The top of a refillable pH electrode has to be shut for good, with two electrical leads coming out. The glass bulb has a resistance of about 200 megohms, so a film of salt solution between the leads would spoil the reading.

Heights are from the top rim of the outer glass tube, which is 10 mm in bore.
- On the axis, a 3.6 mm glass stem ends 3 mm below the rim. A 1.4 mm glass seal round its lead continues up to the rim.
- 3.4 mm off the axis, a second 1.4 mm glass seal runs from 7 mm below up to the rim.
- Solder cups start 1 mm above the rim. The fill hole in the tube's side starts 21 mm below.

The off-axis lead is drawn through the part before the part goes into the tube. Turned upside down, the electrode puts about 1 kPa on it. Samples reach 80 °C. 3,000 a year.

Four pieces of glass have to be sealed at once, and none of them can be clamped. A soft plug that is oversize outside and undersize in its holes does this by its own squeeze. Silicone suits it: it insulates, stands 80 °C and bears the salt solution. It is pressed in a mould from a measured charge.

The plug is 10.6 mm across for the 10 mm tube. The stem's hole is 3 mm for 3.6 mm, and the seals' holes are 1 mm for 1.4 mm. Against 1 kPa of liquid that needs no further fixing.

It is moulded 6 mm long and drawn flush with the rim. Rubber keeps its volume, so in the glass the squeeze lengthens it to about 7 mm. Above the step its section shrinks from 86.7 to 75.5 mm², so those 3 mm become 3.45 mm and stand about 0.45 mm over the rim. That is still clear of the solder cups, by about 0.55 mm, and the lower end stays far above the fill hole. The stem enters the lower 3 mm and meets a step, which sets the depth. Above the step the full thickness closes round the smaller seal.

Between the holes, and out to the rim, 1.4 mm of rubber remains. The lower outside edge is rounded by 0.5 mm to start it into the glass.

The part in CadQuery (millimetres):

```python
"""Stopper. Shuts the filling in, round the stem and the leads' glass seals. The glass tube's rim is at z = 10, with z upward."""

import cadquery as cq

SHAFT_TOP = 10
SHAFT_END = -106
GLASS_INNER = [(5, SHAFT_TOP), (5, -79), (3.4, -87), (2.8, -98), (1.8, -100), (1.8, SHAFT_END)]
STEM_D = 3.6
STEM_TOP = 7
REFERENCE_X = -3.4
BEAD_D = 1.4
SQUEEZE = 0.3  # on the radius, at the tube and at the stem; the leads' seals get 0.2

bead, stem, rim = BEAD_D / 2 - 0.2, STEM_D / 2 - SQUEEZE, GLASS_INNER[0][0] + SQUEEZE
stopper = (
    cq.Workplane("XY", origin=(0, 0, 4))
    .circle(rim)
    .extrude(SHAFT_TOP - 4)
    .faces("<Z")
    .edges()
    .fillet(0.5)
    .faces(">Z")
    .workplane(origin=(0, 0, SHAFT_TOP))
    .pushPoints([(0, 0), (REFERENCE_X, 0)])
    .hole(2 * bead)
    .faces("<Z")
    .workplane(origin=(0, 0, 4))
    .hole(2 * stem, STEM_TOP - 4)
)

result = stopper
```
